Behind the piston of an air cylinder sits a magnet that works the position sensors. This part keeps it there and clamps the piston to its rod. Datum is the piston's flat rear face. Round the rod's spigot this face has a recess, 14.4 mm across and 2 mm deep, with an O-ring that the part must shut in.

The magnet is a brittle bonded ferrite ring, 38 mm outside, 30 mm inside, 4 mm thick, lying against the datum. The rod's 11.93 mm spigot stands out 1.5 mm from the same face, tapped M8. An M8 × 16 cap screw with a 13 mm head goes through this part into the spigot; at least 12 mm of its thread should engage, and it pulls with 9.4 kN.

At the end of each return stroke the part's rear face meets a urethane ring, 22 to 32.8 mm across, with 3.5 kN. The bore is 40 mm. Keep the part 6.5 mm long: its rear face sets the end of the 25 mm stroke. The sensors must still feel the field, so no magnetic material.

Steel would draw the field away from the sensors, so the holder is 6061-T6, turned.

It is a hub with a flange. The hub, 29.7 mm across, passes through the magnet and bears on the piston, where it closes the O-ring's recess. It is 4.2 mm long against the ring's 4 mm, so the screw's force goes through the hub and the brittle ring keeps 0.2 mm of play. The flange, 38 mm across and 2.3 mm thick, keeps the ring in place. Most of the stop's force lands in line with the hub.

A 12 mm pilot, 2 mm deep, centres the part on the spigot and leaves 0.5 mm beyond its end, so the clamp cannot bottom there. The screw head sits 1 mm deep in a 15 mm counterbore. That leaves 4 mm between head and spigot, and 12 mm of the 16 mm screw in the thread. Total length is 6.5 mm.

The part in CadQuery (millimetres):

```python
"""Magnet holder."""

import cadquery as cq

EDGE = 0.3  # broken edges and small lead-ins
ROD_CHAMFER = 0.5
SPIGOT_HOLE = 12
HOLDER_D, HOLDER_L, HOLDER_HUB_D, HOLDER_HUB_L = 38, 6.5, 29.7, 4.2
HOLDER_PILOT, HOLDER_CLEAR, HOLDER_CBORE_D, HOLDER_CBORE_DEPTH = 2, 9, 15, 1

holder = (
    cq.Workplane("XY")
    .circle(HOLDER_HUB_D / 2)
    .extrude(HOLDER_HUB_L)
    .faces(">Z")
    .workplane()
    .circle(HOLDER_D / 2)
    .extrude(HOLDER_L - HOLDER_HUB_L)
    .faces("<Z or >Z")
    .edges()
    .chamfer(ROD_CHAMFER)
)

holder = (
    holder.faces(">Z")
    .workplane()
    .cboreHole(HOLDER_CLEAR, HOLDER_CBORE_D, HOLDER_CBORE_DEPTH)
    .faces("<Z")
    .workplane()
    .hole(SPIGOT_HOLE, HOLDER_PILOT)
)

# chamfered mouths of the two recesses
result = (
    holder.faces("<Z or >Z")
    .edges()
    .filter(lambda e: e.radius() < HOLDER_CBORE_D / 2 + EDGE)
    .chamfer(EDGE)
)
```
